- Upright plate that carries one end of a robot arm's pivot and one end of the hinge of the deck it stands on.
- Datum: pivot axis, x forward, z up.
- Pivot: a 25 mm stub pin, fixed to the plate's inner face.
- Deck: top at z −125, rear edge at x −25.
- Base block against the inner face: x −25 to 160, z −125 to −93. It can be threaded anywhere clear of the deck's screws, whose holes rise into it at x 0, 50 and 150.
- Hinge pin: 12 mm, at (−38, −135).
- The hull's rear face is vertical, 13 mm ahead of the hinge axis. The deck must stop at 35° open, with this plate landing on that face.
- Load at the pivot: 2.0 kN rearward and 1.0 kN up.
- 120 a year.

The rearward pull acts well above the base block and tries to tip the plate back. With the bolts 107 mm below the pivot, the moment is 2.0 × 107 = 214 N m. Bolts under the upright part alone would span 50 mm and see 4.3 kN. I run a low toe forward along the block and put the fourth M8 at x 130. The span becomes 144 mm and the force 1.5 kN.

The plate is milled from 10 mm 6061-T6. At its 56 mm wide neck, 45 mm below the pivot, bending makes about 17 MPa, so it stays stiff.

A 4 mm deep seat on the inner face takes the pivot pin's load, and three M4 screws from outside hold the pin. Behind the deck's edge the plate drops to an ear for the hinge pin. The ear's lower front edge is cut at 35° to the vertical, so that it lies flat on the hull's rear face when the deck is open. The stop needs no extra part.

The model, in CadQuery:

```python
"""Right shoulder plate."""

import math
import cadquery as cq

CLEAR = {2: 2.4, 2.5: 2.9, 3: 3.4, 4: 4.5, 5: 5.5, 6: 6.6, 8: 9}  # ISO 273, medium
LEAD_IN = 0.5  # chamfer on bores and shaft ends


def grid(us, vs):
    return [(u, v) for u in us for v in vs]


def polar(radius, angle):
    return (radius * math.cos(math.radians(angle)), radius * math.sin(math.radians(angle)))


def ring(diameter, count, start=45):
    return [polar(diameter / 2, start + 360 * k / count) for k in range(count)]


HULL_X = 385
RIM_Z = 224
HINGE = (-398, 220)
HINGE_R = 10
DECK_T = 6
DECK_SWING = 35
UNDER_DECK = RIM_Z
DECK_Z = UNDER_DECK + DECK_T
SHOULDER = (-360, 355)
PLATE_T = 10
PLATE_R = 28
BASE_X, BASE_Z = (-25, 60), (DECK_Z - SHOULDER[1], DECK_Z - SHOULDER[1] + 32)
PLATE_BOLTS = grid((-14, 14, 36, 130), [BASE_Z[0] + 18])
TRUNNION_D = 25
TRUNNION_SEAT = 4
TRUNNION_SCREWS = ring(16, 3, 90)
PIN_D = 12


def make_right_shoulder_plate():
    x, z = HINGE[0] - SHOULDER[0], HINGE[1] - SHOULDER[1]
    ear, toe, (across, up) = HINGE_R + 1, PLATE_BOLTS[-1][0] + 14, polar(1, -DECK_SWING)

    def heel(u):
        """The edge that lands on the hull's rear face when the deck is open."""
        return (-HULL_X - HINGE[0] - across * u) / up

    # corners (x, z, radius)
    corners = [
        (toe, BASE_Z[0], 0),
        (toe, BASE_Z[1], 10),
        (BASE_X[1], BASE_Z[1], 10),
        (PLATE_R, -45, 40),
        (PLATE_R, PLATE_R, 26),
        (-PLATE_R, PLATE_R, 14),
        (-PLATE_R, z + 34, 12),
        (x - ear, z + 10, ear),
        (x - ear, z - 14, ear),
        (x - 3, z + heel(-3), 3),
        (x + ear, z + heel(ear), 6),
        (x + ear, BASE_Z[0] + 5, 2.5),
        (x + ear + 6, BASE_Z[0] + 5, 2.5),
        (x + ear + 6, BASE_Z[0], 0),
    ]
    plate = (
        cq.Workplane("XZ")
        .polyline([(u, v) for u, v, _ in corners])
        .close()
        .extrude(PLATE_T / 2, both=True)
    )
    for u, v, radius in corners:
        if radius:
            plate = plate.edges(cq.selectors.NearestToPointSelector((u, 0, v))).fillet(radius)

    left = cq.Workplane("ZX", origin=(0, PLATE_T / 2, 0))
    right = cq.Workplane("XZ", origin=(0, -PLATE_T / 2, 0))

    # trunnion seat, with its lead-in
    plate = plate.copyWorkplane(left).circle(TRUNNION_D / 2).cutBlind(-TRUNNION_SEAT)
    plate = plate.edges(cq.selectors.NearestToPointSelector((0, PLATE_T / 2, 0))).chamfer(LEAD_IN)

    # screw and bolt holes
    plate = plate.copyWorkplane(right).pushPoints(TRUNNION_SCREWS).hole(CLEAR[4])
    plate = plate.copyWorkplane(right).pushPoints(PLATE_BOLTS).hole(CLEAR[8])

    # hinge pin bore, with its lead-in
    plate = plate.copyWorkplane(right).pushPoints([(x, z)]).hole(PIN_D)
    return plate.edges(cq.selectors.NearestToPointSelector((x, -PLATE_T / 2, z))).chamfer(LEAD_IN)


result = make_right_shoulder_plate()
```
